The crane hook pulls a 1 t clamp by this piece. At its lower end it hangs on a 14.9 mm pin, between two links 20.2 mm apart, with a 3.2 mm washer on each side of it; higher up it passes between side plates 31 mm apart.

All heights are from the pin's centre. Hooks and shackles need a clear opening of at least 40 mm, in a thickness of 17 mm at most. When the pin is at its lowest, the clamp's body reaches 58.5 mm up, and the hook must still go in above it. The hook's seat may be no higher than 135 mm.

The load is 9.81 kN, with no permanent set at double. If the crane pulls off-line, the piece leans on round bars beside it, 14 and 15 mm thick. With the pin drawn up, their centres are at (33, -13) and (-32, -1). Expect rain, knocks and -20 °C. Yearly need is 4,000.

The opening has to clear the body, so its centre goes 85 mm above the pin. With a 46 mm bore its lower edge is at 62 mm, 3.5 above the body, and the hook's seat is at 108 mm.

I forge it from 42CrMo4 and harden it to 34 HRC, tough enough for knocks in the cold. The parting line runs through the middle of the thickness, so the outside has draft both ways. The bore opens both ways too, and with the 3 mm edge rounds this gives the hook a smooth seat. The ring is 15 mm thick and 87 mm across, which leaves 20.5 mm of metal round the bore at mid-thickness.

The neck is 37 mm wide and runs into the ring with a 55 mm radius. Its lower end is milled to 13 mm thick, up to 21 mm above the pin, for flat sides between the washers, with 0.8 mm of play in all. Beside the 15 mm pin hole the pull is only 9.81 kN / 275 mm² = 36 MPa, draft taken off. A shallow panel on each side takes the marking.

The part in CadQuery (millimetres):

```python
"""Lifting eye."""

from math import hypot, radians, sqrt, tan
import cadquery as cq

DRAFT = 6
PANEL_DEPTH, PANEL_R, PANEL_SLOPE = 1, 3, 35
EYE_PIN_HOLE = 15
EYE_T, EYE_L, EYE_D, EYE_BORE, NECK_W, NECK_R, EYE_EDGE_R = 15, 85, 87, 46, 37, 55, 3
SHANK_TOP = 21
SHANK_T = 13
EYE_PANEL = (0, 45.5, 31, 17)


def eye_forging():
    # centre of the neck blend, tangent to the shank side and the eye
    blend_x = NECK_W / 2 + NECK_R
    blend_y = EYE_L - sqrt((EYE_D / 2 + NECK_R) ** 2 - blend_x**2)
    ratio = EYE_D / 2 / hypot(blend_x, EYE_L - blend_y)
    eye_x, eye_y = blend_x * ratio, EYE_L + (blend_y - EYE_L) * ratio

    eye = (
        cq.Workplane("XY")
        .moveTo(-NECK_W / 2, 0)
        .threePointArc((0, -NECK_W / 2), (NECK_W / 2, 0))
        .lineTo(NECK_W / 2, blend_y)
        .tangentArcPoint((eye_x, eye_y), relative=False)
        .threePointArc((0, EYE_L + EYE_D / 2), (-eye_x, eye_y))
        .tangentArcPoint((-NECK_W / 2, blend_y), relative=False)
        .close()
        .extrude(EYE_T / 2, taper=DRAFT)
    )
    bore = cq.Solid.makeCone(
        EYE_BORE / 2,
        EYE_BORE / 2 + EYE_T / 2 * tan(radians(DRAFT + 2)),
        EYE_T / 2,
        pnt=cq.Vector(0, EYE_L, 0),
    )
    eye = eye.cut(cq.Workplane(obj=bore)).faces(">Z").edges().fillet(EYE_EDGE_R)

    panel = (
        cq.Workplane("XY", origin=(*EYE_PANEL[:2], EYE_T / 2))
        .placeSketch(cq.Sketch().rect(*EYE_PANEL[2:]).vertices().fillet(PANEL_R))
        .extrude(-PANEL_DEPTH, taper=PANEL_SLOPE)
    )
    return eye.cut(panel).mirror("XY", union=True)


shank_flats = (
    cq.Workplane("XY")
    .pushPoints([(0, 0, (SHANK_T + EYE_T) / 2), (0, 0, -(SHANK_T + EYE_T) / 2)])
    .box(EYE_D, 2 * SHANK_TOP, EYE_T)
)

result = (
    eye_forging()
    .cut(shank_flats)
    .faces(">Z")
    .workplane(origin=(0, 0, 0))
    .hole(EYE_PIN_HOLE)
)
```
